A drone's camera gimbal turns endlessly about one upright spindle that stands still with the airframe. Thirty a year.

Heights are from the joint's middle. Two 15 x 28 x 7 bearings lie at 16 to 23 and -18 to -11, in a housing whose top is at 23. A self-locking M15 x 1 nut, 5 thick, closes the lower end. On top sits a belt pulley, its underside at 30, with a 20 mm centre bore and four M3 holes on a 26 mm radius. The pan encoder reads a ring magnet, bore 10, outside 15, height 5, which must end at -31. A signal lead runs up the middle. Below, a 6 mm silicone hose plugs into the spindle, and needs room to bend over the last 7 mm.

In flight the gimbal pulls down 253 N at 3 g. On the ground the airframe stands on it, and a one-skid landing brings about 20 N m.

The weight changes direction: the gimbal hangs from the nut in flight, and the airframe presses down on it on the ground. So the upper bearing meets a shoulder at 23 and the lower one meets the nut. The shoulder is 18.5 mm across, so it touches only the inner ring.

Steel would draw off the magnet's field, so I turn it from 7075-T6. This is harder than 6061 and suits journals and a fine thread. Journal, shoulder, thread and bore come from one chucking.

A 60 mm flange, 6 thick, takes the pulley's screws in tapped holes and clears the housing by 1 mm. A pilot just under 20 mm centres the pulley. Below the thread, a 9.85 mm spigot carries the magnet.

The bore is 6 mm, so that the hose grips, and opens to 7.6 mm for the last 7. At the upper bearing, 20 N m over 323 mm³ makes 62 MPa. The relief groove for the thread lies at the lower bearing's end, where there is hardly any bending.

The model, in CadQuery:

```python
"""Pan shaft."""

import cadquery as cq

PULLEY_BOLTS = 26
PAN_BEARING = (15, 28, 7)  # 6902
PAN_TOP = 23
PAN_BOTTOM = -18
PAN_BORE, PAN_FLANGE_D, PAN_FLANGE, PAN_PILOT, PAN_THREAD = 6, 60, (24, 30), 20, -26  # heights from the joint's middle
RING_MAGNET, PAN_MOUTH = (10, 15, 5), (7.6, 7)  # bore, outside, height; the room round the hose, across and deep
PAN_END = PAN_THREAD - RING_MAGNET[2]


def half_section(profile):
    """The sketch that a round piece is revolved from: (radius, z) points."""
    return cq.Workplane("XZ").polyline(profile).close()


PAN_JOURNAL = PAN_BEARING[0] / 2
MAGNET_SEAT = (RING_MAGNET[0] - 0.15) / 2
PAN_SHAFT_PROFILE = [
    (PAN_BORE / 2, PAN_END + PAN_MOUTH[1] + 0.5), (PAN_MOUTH[0] / 2, PAN_END + PAN_MOUTH[1]), (PAN_MOUTH[0] / 2, PAN_END),
    (MAGNET_SEAT - 0.3, PAN_END), (MAGNET_SEAT, PAN_END + 0.3), (MAGNET_SEAT, PAN_THREAD),
    (PAN_JOURNAL - 0.8, PAN_THREAD), (PAN_JOURNAL, PAN_THREAD + 0.8), (PAN_JOURNAL, PAN_BOTTOM - 1), (PAN_JOURNAL - 0.8, PAN_BOTTOM - 1),
    (PAN_JOURNAL - 0.8, PAN_BOTTOM + 1), (PAN_JOURNAL, PAN_BOTTOM + 1), (PAN_JOURNAL, PAN_TOP), (9.25, PAN_TOP), (9.25, PAN_FLANGE[0]),
    (PAN_FLANGE_D / 2, PAN_FLANGE[0]), (PAN_FLANGE_D / 2, PAN_FLANGE[1]), (PAN_PILOT / 2 - 0.02, PAN_FLANGE[1]), (PAN_PILOT / 2 - 0.02, PAN_FLANGE[1] + 3.5),
    (PAN_PILOT / 2 - 0.52, PAN_FLANGE[1] + 4), (PAN_BORE / 2, PAN_FLANGE[1] + 4)]

shaft = (
    half_section(PAN_SHAFT_PROFILE)
    .revolve(360, (0, 0, 0), (0, 1, 0))
    .faces(">Z")
    .workplane(origin=(0, 0, 0))
    .polarArray(PULLEY_BOLTS, 0, 360, 4)
    .hole(3)  # M3
)

result = shaft
```
